- The deck joins the two end blocks of a travelling bridge and carries its motors and electronics. 400 a year.
- Datum: centre of its top face; x along the bridge, y to the rear.
- Blocks: flat tops at |x| = 125 to 169, recessed for |y| < 21 under the motors; M4 threads at (±145, ±31), 3 mm dowels at (±132, ±31).
- Motors stand above on plates at (147, 0) and (−143, 0), with screw heads below on a 31 mm square. Pinion and pulley, up to 18 mm across, lift out upward.
- Belt idler: M5 screw at (112, 0), adjustable by 4 mm.
- M3 points: circuit board (±61, 12), (±61, −24), (±31, 12); hood (±92, −10); chain plate (±32, 26); sensors (−114.5, 21 ± 9.5) and (80 ± 9.5, 30).
- Plugs 11.3 mm across pass down at (−100, 14) and (114, −24). From the second, a 2.4 mm lead leaves to the front at x = 114, 12.9 mm down; it goes in with its plugs on.
- From the front, a driver reaches screws at x = −109.5, 8.7 and 19.1 mm down, the lower one only with the capillary's finger-tight nut taken out of the carriage.
- At the front, a carriage passes 22.9 mm below the top.
- Under the front edge, a rail begins 30 mm below the top; the slit above it must stay under 9 mm, to keep fingers out. Under the rear edge, a guard begins 21.8 mm below the top.
- The hood's walls reach down round the deck's edge, and measure 339 × 81 mm inside.
- A hand may lean on it with 50 N.

A flat sheet is easy to make but too limp: 50 N in the middle of the 250 mm gap would bend 1.9 mm aluminium, 80 mm wide, by 5 mm. Folding both long edges down makes a channel about 175 times as stiff, which moves by 0.03 mm.

The skirts are 21.4 mm high and clear the carriage by 1.5 mm. The front one leaves a slit of 8.6 mm over the rail, and the rear one clears the guard by 0.4 mm. They run only between the blocks, so the ends lie flat on the block tops.

The slit misses its 9 mm at the driver's notch: this is 7 mm wide and open to the slit, so a 10 mm rod passes there. The notch must shrink to 3.5 mm, which lets 8.9 mm through, and the lower screw must become a socket head M3, whose 2.5 mm key fits the narrower notch.

The part is laser cut and folded from 5052, which bends without cracking. Most openings come in the same cut. The dowel holes, which place the blocks, and the 7 mm hole beside the front bend are drilled afterwards.

- 25 mm holes let pinion and pulley out upward, and 8 mm holes clear the motor screws' heads.
- A 9.2 × 5.2 mm slot gives the idler its 4 mm.
- 14 mm holes pass the plugs and then take grommets.
- An 8 mm hole in the front skirt takes the lead's grommet; the lead slides in from the edge through a 3.5 mm slit.
- A 7 mm hole and an open notch in the front skirt admit the driver.

The part in OpenSCAD (millimetres):

```openscad
// Deck. It lies flat on both end blocks, and has a skirt on each side between them.

$fn = 96;

PASS_4 = 4.5;  // clearance hole
THICK = 1.9;
BEND_R = 2;
POST_Y = 274;
MODULE = 0.8;
TEETH = 20;
PINION_R = MODULE * TEETH / 2;
ROD_X = 159;
RACK_ROD_D = 9.47;  // ground after hobbing, so that no burr meets the bushes
BAR = 25;
BAR_INNER = POST_Y - BAR / 2;
RING = 3;     // cord of the rubber stop rings
OVERRUN = 3;  // how far they lie beyond home
BLOCK_IN = 125;
BLOCK_OUT = 169;
BLOCK_L = 84;
DECK_Z = 9;
ROD_FLANGE = [17.5, 1.6];
FIX_Y = 31;
FIX_X = 145;
DOWEL_X = 132;
PARK_Y = BAR_INNER - RING - ROD_FLANGE[1] - BLOCK_L / 2 - OVERRUN;
DECK_W = 80;
DECK_SKIRT = 21.4;
DECK_TOP = DECK_Z + THICK;
PILLAR_X = 92;
MOTOR_HOLES = 31;
DRIVE_HOLE = 25;  // the deck clears pinion or pulley
HEAD_HOLE = 8;    // and the heads of the motor's screws
BRIDGE_MOTOR_X = ROD_X - RACK_ROD_D / 2 + MODULE - PINION_R;
BELT_MOTOR_X = -143;
BELT_L = 550;
BELT_TURN = 40;
BELT_Z = -3;
IDLER_X = BELT_MOTOR_X + (BELT_L - BELT_TURN) / 2;
IDLER_SLOT = 4;
IDLER_D = 5.2;
CARRIAGE_W = 35;
CARRIAGE_FLANGE = [12, 1.5];
HOME_X = -(BLOCK_IN - RING - CARRIAGE_FLANGE[1] - CARRIAGE_W / 2 - OVERRUN);
LUG_X = -9.5;
CLAMP_SCREWS = 10.4;
FLAG_FOOT = 16;
FLAG_REACH = 22;
CARRIAGE_FLAG = [-CARRIAGE_W / 2, 21];
BAR_FLAG = [80, 3];  // on the far crossbar
GATE_HOLES = 19;
CARRIAGE_GATE = [HOME_X + CARRIAGE_FLAG[0] + OVERRUN, CARRIAGE_FLAG[1]];
BRIDGE_GATE = [BAR_FLAG[0], POST_Y + BAR_FLAG[1] - FLAG_FOOT - FLAG_REACH + OVERRUN - PARK_Y];
GATE_NUTS = [
    for (v = span(GATE_HOLES)) CARRIAGE_GATE + [0, v],
    for (v = span(GATE_HOLES)) BRIDGE_GATE + [v, 0]
];
CHAIN_PILLAR_X = 32;
CHAIN_PILLAR_Y = 26;
BOARD_INSET = 4;
STANDOFF_D = 4.2;
JUNCTION_W = 130;
JUNCTION_L = 44;
JUNCTION_Y = -6;
JUNCTION_PROPS = 62;
// the plugs of sensor and drop counter, 11.3 over their corners at most, pass the hole, and a slit grommet follows;
// in the skirt the lead is slid in from the edge
GROMMET_HOLE = 14;
SKIRT_HOLE = 8;
SKIRT_SLOT = 3.5;
DECK_GROMMETS = [[-100, 14], [114, -24]];
SKIRT_GROMMET_Z = -2;

function span(length) = [-length / 2, length / 2];
function grid(a, b, at = [0, 0]) = [for (x = span(a), y = span(b)) at + [x, y]];

JUNCTION_HOLES = concat(
    grid(JUNCTION_W - 2 * BOARD_INSET, JUNCTION_L - 2 * BOARD_INSET),
    [for (x = span(JUNCTION_PROPS)) [x, JUNCTION_L / 2 - BOARD_INSET]]
);
JUNCTION_STANDOFFS = [for (p = JUNCTION_HOLES) p + [0, JUNCTION_Y]];
MOTOR_SCREWS = concat(
    grid(MOTOR_HOLES, MOTOR_HOLES, [BRIDGE_MOTOR_X, 0]),
    grid(MOTOR_HOLES, MOTOR_HOLES, [BELT_MOTOR_X, 0])
);
PILLARS = [[-PILLAR_X, -10], [PILLAR_X, -10]];
CHAIN_PILLARS = [for (x = span(2 * CHAIN_PILLAR_X)) [x, CHAIN_PILLAR_Y]];
CLAMP_HOLES = [for (v = span(CLAMP_SCREWS)) [LUG_X, BELT_Z + v]];
DECK_DOWELS = grid(2 * DOWEL_X, 2 * FIX_Y);
DECK_DOWEL_D = 3.1;
DRIVER_HOLES = [for (p = CLAMP_HOLES) [HOME_X + p[0], p[1] - DECK_TOP]];
DRIVER_D = 7;  // a driver reaches the belt clamp at home
BLOCK_SCREWS = grid(2 * FIX_X, 2 * FIX_Y);
SKIRT_L = 2 * (BLOCK_IN - 3);

// Cuts a flat shape through a sheet that lies at z = 0.
module through() {
    linear_extrude(4 * THICK, center = true) children();
}

module holes(d, places) {
    through() for (p = places) translate(p) circle(d = d);
}

// The front skirt: x and y become the product's x and z.
module front() {
    translate([0, -DECK_W / 2, 0]) rotate([90, 0, 0]) children();
}

// A section with its top at y = 0 and both upper corners round.
module arch(w, h, r) {
    hull() {
        for (s = [-1, 1]) translate([s * (w / 2 - r), -r]) circle(r);
        translate([-w / 2, -h]) square([w, h - r]);
    }
}

module sheet() {
    translate([0, 0, -THICK]) linear_extrude(THICK) {
        square([2 * BLOCK_OUT, DECK_W - 2 * (BEND_R + THICK)], center = true);
        for (x = span(BLOCK_IN + BLOCK_OUT))
            translate([x, 0]) offset(r = 1.5)
                square([BLOCK_OUT - BLOCK_IN - 3, DECK_W - 3], center = true);
    }
}

// The middle of the deck, with the skirts bent down on both sides.
module skirts() {
    rotate([90, 0, 90]) linear_extrude(SKIRT_L, center = true) difference() {
        arch(DECK_W, DECK_SKIRT, BEND_R + THICK);
        translate([0, -THICK]) arch(DECK_W - 2 * THICK, DECK_SKIRT, BEND_R);
    }
}

module skirt_grommet() {
    x = DECK_GROMMETS[1][0];
    z = SKIRT_GROMMET_Z - DECK_TOP;
    through() {
        translate([x, z]) circle(d = SKIRT_HOLE);
        translate([x - SKIRT_SLOT / 2, -DECK_SKIRT - 1]) square([SKIRT_SLOT, DECK_SKIRT + z + 1]);
    }
}

module driver_holes() {
    // the lower one is open to the edge
    through() hull() for (y = [0, -DRIVER_D])
        translate(DRIVER_HOLES[0] + [0, y]) circle(d = DRIVER_D);
    holes(DRIVER_D, [DRIVER_HOLES[1]]);
}

difference() {
    union() {
        sheet();
        skirts();
    }
    holes(DRIVE_HOLE, [[BRIDGE_MOTOR_X, 0], [BELT_MOTOR_X, 0]]);
    holes(HEAD_HOLE, MOTOR_SCREWS);
    holes(PASS_4, BLOCK_SCREWS);
    holes(DECK_DOWEL_D, DECK_DOWELS);
    holes(STANDOFF_D, concat(JUNCTION_STANDOFFS, GATE_NUTS));
    holes(3, concat(PILLARS, CHAIN_PILLARS));
    holes(GROMMET_HOLE, DECK_GROMMETS);
    front() skirt_grommet();
    through() hull() for (x = span(IDLER_SLOT)) translate([IDLER_X + x, 0]) circle(d = IDLER_D);
    front() driver_holes();
}
```
